Behind this door sit the voltage jumpers of a control transformer. Measure from the middle of the cover's front face.

- **Hinge:** two lugs, 38.2 to 45 mm left and 7 mm proud, with inner faces 26.7 mm above and below. Their 2.6 mm holes are 40.5 mm left, 4.5 mm forward. A 0.55 mm pad, 42.9 mm left, stops the door at 107°; forced further, it must come off unbroken.
- **Latch opening:** 38.95 to 41.45 mm right, 6.5 mm high, in a 1.8 mm wall.
- **Jumpers:** grips reach 8.7 mm forward and must stay plugged in. Their 3.6 × 1.4 mm flags reach 10.6 mm, 24.3 mm below, at -21.8, -8.6, 4.6 and 17.8 mm across.
- **Lamp:** a 4 × 2 mm light pipe ends 8.9 mm forward, 21.8 mm left, 21 mm up.

Flags and lamp must show when shut. Screwdrivers pass from 30 mm above and below. It must be self-extinguishing; moulds take two slides. We need 20,000 yearly.

The shut door must hold the jumpers in, show their flags and the lamp, and leave the screws free. It is a shell moulded in flame-retardant polycarbonate, which bears the bending of its latch and hinge.

- **Shell:** the inside stands 9.2 mm off the cover, 0.5 mm from the grips. The edges, 28.5 mm from the middle, clear the screwdrivers by 1.5 mm. The flag windows flare inside to catch the flags.
- **Latch:** the arm is 1.1 mm thick at its root and 11.25 mm long up to the barb. Its barb overlaps the cover by 0.55 mm, a strain of 1.5 × 1.1 × 0.55 / 11.25² = 0.7%. A window beside it admits a screwdriver, and also the mould steel that forms the barb without a slide.
- **Hinge:** the upper pivot hooks in. The lower is a cone on a springy tongue, so it snaps in and slips out if forced. One slide cuts the tongue free.
- **Heel:** a full corner would swing 5.4 mm from the pivot and hit the cover at 4.5 mm. Cut back 1.5 mm, it swings at 4.2 mm.

The model, in CadQuery:

```python
"""Door. Depths run forward (-y) from the panel that carries the transformer; the cover's front face, the nose, lies at 97."""

import math

import cadquery as cq

DRAFT = 0.6
PITCH = 13.2
FIRST_X = -28.4
LOWER_X = [FIRST_X + i * PITCH for i in range(5)]  # the terminals below the door: earth, 1, 3, 2, 4
WALL = 1.8
HALF_W = 43.5
NOSE = 97
NOSE_Z = 28.5
DOOR_FRONT = 108
PIVOT_X = -40.5
PIVOT_DEPTH = 101.5
PIVOT_D = 2.4
LUG_Z = 26.7
KNUCKLE_X = -37.7
SLIT_X = (-42.5, -28)
SLIT_Z = -24.6
SLIT_W = 1.2
LATCH_X = 39.1
LATCH_T = 1.1
LATCH_W = 5.5
LATCH_BARB = 0.7
LAMP_Z, WINDOW_Z, LABEL_AT, LABEL_H = 21, -24.3, (25, 11.7), 8.8
SCOOP_R, SCOOP_TIP, SCOOP_SLOPE = 10, 6.7, 2.2
JUMPER_X = [x + PITCH / 2 for x in LOWER_X[:4]]  # J1 to J4
LAMP_X = JUMPER_X[0]


def front(depth, x=0, z=0):
    """The plane parallel to the panel at that depth."""
    return cq.Workplane("XZ", origin=(x, -depth, z))


def rim(inset):
    """The corners of the door's outline, moved in by inset."""
    right, left, knuckle = HALF_W - inset, -HALF_W + inset, KNUCKLE_X + inset
    high, low = NOSE_Z - inset, knuckle_z - inset
    upper = [(right, high), (knuckle, high), (knuckle, low), (left, low)]
    return upper + [(x, -z) for x, z in reversed(upper)]


def drafted(inset, depth):
    """A block from the nose to that depth, with sharp drafted corners."""
    height = depth - NOSE
    return (
        front(NOSE).polyline(rim(inset)).close()
        .workplane(offset=height)
        .polyline(rim(inset + height * math.tan(math.radians(DRAFT)))).close()
        .loft(ruled=True)
    )


def latch():
    """The arm whose barb catches behind the cover's face."""
    root, catch = DOOR_FRONT - WALL, NOSE - WALL - 0.25
    profile = [(0, -root), (LATCH_T, -root), (LATCH_T - 0.2, 2 - catch), (0.3, 2 - catch),
               (-LATCH_BARB, 0.3 - catch), (-LATCH_BARB, -catch), (-0.1, -catch)]
    side = [(-root, -LATCH_W / 2), (2 - catch, 0.3 - LATCH_W / 2),
            (2 - catch, LATCH_W / 2 - 0.3), (-root, LATCH_W / 2)]
    return (
        cq.Workplane("XY", origin=(LATCH_X, 0, 0))
        .polyline(profile).close().extrude(LATCH_W, both=True)
        .intersect(cq.Workplane("YZ").polyline(side).close().extrude(HALF_W))
    )


inside, knuckle_z, arm = DOOR_FRONT - WALL, LUG_Z - 0.2, latch()

door = drafted(0, DOOR_FRONT).edges("<Y").fillet(0.6)
door = door.cut(drafted(1.5, inside))

# the heel is cut back to swing past the cover
door = door.cut(
    cq.Workplane("XY")
    .polyline([(-HALF_W, -NOSE), (-HALF_W, -NOSE - 1.5), (KNUCKLE_X - 1, -NOSE - 1.5), (KNUCKLE_X - 0.5, -NOSE)])
    .close().extrude(NOSE_Z, both=True)
)

# A slit makes the lower wall a springy tongue
slit_l = SLIT_X[1] - SLIT_X[0]
door = door.cut(
    cq.Workplane("XY", origin=(SLIT_X[0], -inside, SLIT_Z))
    .polyline([(0, 0), (slit_l, 0), (slit_l, SLIT_W), (0.7, SLIT_W), (0.7, inside - NOSE), (0, inside - NOSE)])
    .close().extrude(-NOSE_Z - SLIT_Z)
)

for s, tip, length in ((1, 1.1, 1.7), (-1, 0.7, 1.1)):
    # The upper pivot is hooked in; the lower, a cone on the tongue, snaps in and lets go if the door is forced
    pivot = (
        front(PIVOT_DEPTH, PIVOT_X, s * knuckle_z)
        .polyline([(0, -s), (PIVOT_D / 2, -s), (PIVOT_D / 2, 0), (tip, s * length), (0, s * length)])
        .close().revolve(360, (0, 0, 0), (0, 1, 0))
    )
    # Scoop that runs out toward the middle
    scoop = (
        cq.Workplane("XY").cylinder(2 * NOSE_Z, SCOOP_R)
        .rotate((0, 0, 0), (1, 0, 0), -s * SCOOP_SLOPE)
        .translate((LAMP_X, -DOOR_FRONT - SCOOP_R, s * SCOOP_TIP))
    )
    door = door.union(pivot).cut(scoop)

# label field
door = door.cut(front(DOOR_FRONT, *LABEL_AT).rect(HALF_W, LABEL_H, centered=False).extrude(-0.5))

latch_slot = (
    front(DOOR_FRONT, LATCH_X - 2.5).rect(5.2, 8.2, centered=(False, True)).extrude(-WALL)
    .cut(front(DOOR_FRONT, LATCH_X).rect(4, LATCH_W, centered=(False, True)).extrude(-WALL))
)
lamp = front(DOOR_FRONT, LAMP_X, LAMP_Z).rect(4, 1.8).extrude(-WALL)
window_at = [(x, WINDOW_Z) for x in JUMPER_X]
windows = front(DOOR_FRONT).pushPoints(window_at).rect(4.8, 2.1).extrude(-WALL)
door = door.cut(latch_slot).cut(lamp).cut(windows)

# lead-ins for the flags
door = door.cut(front(inside).pushPoints(window_at).rect(5.8, 3.1).extrude(0.8, taper=35))

result = door.union(arm)
```
